Needed: 100 a year of the rear half of a cover that hides a robot's shoulder fork and turns with it. The datum is where the arm's fore-and-aft swing axis crosses the shoulder shaft's axis. The fork is of 2 mm sheet, with cheeks 26 mm wide, rounded about the swing axis and 51 mm apart inside, and a web whose inner face lies 18 mm towards the body. Behind the web is the shaft's 28 mm flange. Screw heads on the cheeks lie within a 9 mm radius out to 30 mm from the middle, and one within 3 mm out to 31.5. The arm, 50 mm wide, swings outward between the cheeks. The body's wall leans a little: it stands 30.4 mm from the datum at the shaft's height and 29.6 mm at 17 mm below, and has a 30 mm hole round the shaft. The front half meets this one on the upright plane through the shaft's axis, square to the swing axis, with 1.7 mm pilot holes 22 mm towards the body and 17.5 mm above and below. Visitors touch it.

The cover has to follow the fork closely outside and inside, with pockets at several depths. Sintering in PA12 gives that shape without a tool, and the piece is sprayed afterwards.

The whole cover is 68 mm wide and 42 mm high, rounded about the swing axis. A pocket fits the fork's cheek with 0.25 mm of play at each edge, so the fork holds the cap in place. Deeper round recesses clear the screw heads; over the longest screw 2 mm of wall remains.

The cheek's outer face lies 27.5 mm from the middle, and the web's 20 mm towards the body. Sintering strays by about 0.3 mm and paint adds about 0.1 mm, together 0.4 mm, so with a pocket that ended at these faces the two halves might not close. The pocket goes 0.5 mm deeper at both places, to 28 mm from the middle and 20.5 mm towards the body. This lets the cap shift a little fore and aft, so its inner faces beside the arm stand back by 0.5 mm too, to 26 mm from the middle, and come no nearer the arm than the cheeks do. The front half's designer is asked for the same 0.5 mm at all three places. The hole round the shaft's flange has only 0.25 mm of play, so it is masked before spraying, and filed out where sintering has left it too tight for the halves to close.

Towards the body the cap ends at 26 mm. A 34 mm collar goes on to 28 mm, which covers the 30 mm hole and stays 1.6 mm off the body's wall at the collar's lower edge, where the wall comes nearest.

Two 2.2 mm tapping screws pass through 3 mm of material into the front half. Their wells would break through the rounded edge in a ragged line, so each opens outward from where its wall is still 1 mm thick.

CAD program (OpenSCAD, mm):

```openscad
// Rear cap.

$fn = 96;
eps = 0.01;

PLAY = 0.25;
FORK_PLAY = 0.5;  // outside the fork's cheeks and web: sintering strays by 0.3 and paint adds 0.1
CAP_W = 68;
CAP_H = 42;
CAP_EDGE = 17;
CAP_BACK = 26;
CAP_FILLET = 2.5;
ROOT_D = 34;
ROOT_L = 2;
// the U-bracket inside the caps
FORK_GAP = 51;
FORK_H = 26;
FORK_DEPTH = 18;
CAP_BOLTS = [[-22, 17.5], [-22, -17.5]];
CAP_SEAT = 3;
CAP_BOLT_D = 2.5;
CAP_WELL_D = 4.7;
CAP_MOUTH_Y = 19;
SHEET = 2;
SERVO_H = 38;
SHAFT_FLANGE_D = 28;
SLEEVE_L = 10.8;

// Puts children at the centres of the section's four round corners.
module corners() {
    for (x = [-1, 1], y = [-1, 1])
        translate([x * (CAP_H / 2 - CAP_EDGE), y * (CAP_W / 2 - CAP_EDGE)])
            children();
}

// A round corner post with a filleted top edge.
module corner_post() {
    rotate_extrude()
        polygon(concat(
            [[0, 0], [CAP_EDGE, 0]],
            [for (a = [0 : 3.75 : 90])
                [CAP_EDGE - CAP_FILLET + CAP_FILLET * cos(a),
                 CAP_BACK - CAP_FILLET + CAP_FILLET * sin(a)]],
            [[0, CAP_BACK]]
        ));
}

// The outside of the cover: a filleted block behind, a revolved nose in front.
module cap_body() {
    hull() {
        rotate([0, -90, 0])
            corners() corner_post();
        rotate([-90, 0, 0])
            rotate_extrude()
                intersection() {
                    hull() corners() circle(CAP_EDGE);
                    translate([0, -CAP_W / 2]) square([CAP_H / 2, CAP_W]);
                }
    }
    translate([-CAP_BACK + eps, 0, 0])
        rotate([0, -90, 0])
            cylinder(d = ROOT_D, h = ROOT_L + eps);
}

// The rear half of the cover over the U-bracket.
module shoulder_cap() {
    difference() {
        intersection() {
            cap_body();
            translate([-CAP_W / 2, 0, -CAP_W / 2]) cube(CAP_W);
        }

        // stands back from the arm, as the cap may shift
        translate([-FORK_DEPTH, -FORK_GAP / 2 - FORK_PLAY, -30])
            cube([60, FORK_GAP + 2 * FORK_PLAY, 60]);

        rotate([90, 0, 0])
            linear_extrude(FORK_GAP + 2 * (SHEET + FORK_PLAY), center = true) {
                circle(FORK_H / 2 + PLAY);
                translate([-FORK_DEPTH - SHEET - FORK_PLAY, -FORK_H / 2 - PLAY])
                    square([FORK_DEPTH + SHEET + FORK_PLAY, FORK_H + 2 * PLAY]);
            }

        rotate([90, 0, 0]) {
            cylinder(r = 9.5, h = FORK_GAP + 2 * SHEET + 6.5, center = true);  // room for the screws' heads
            cylinder(r = 4, h = SERVO_H + 2 * SLEEVE_L + 4.5, center = true);
        }

        rotate([0, -90, 0])
            cylinder(d = SHAFT_FLANGE_D + 2 * PLAY, h = CAP_BACK + ROOT_L + eps);
    }
}

module rear_cap() {
    difference() {
        shoulder_cap();

        for (p = CAP_BOLTS) {
            translate([p[0], -eps, p[1]])
                rotate([-90, 0, 0])
                    cylinder(d = CAP_BOLT_D, h = CAP_SEAT + 2 * eps);
            translate([p[0], CAP_SEAT, p[1]])
                rotate([-90, 0, 0])
                    cylinder(d = CAP_WELL_D, h = CAP_W / 2);

            // each well opens outward before its wall runs thin in the cap's round edge
            translate([p[0], 0, p[1] > 0 ? p[1] : p[1] - CAP_WELL_D])
                linear_extrude(CAP_WELL_D)
                    hull()
                        for (y = [CAP_MOUTH_Y + CAP_WELL_D / 2, CAP_W / 2])
                            translate([0, y]) circle(d = CAP_WELL_D);
        }
    }
}

rear_cap();
```
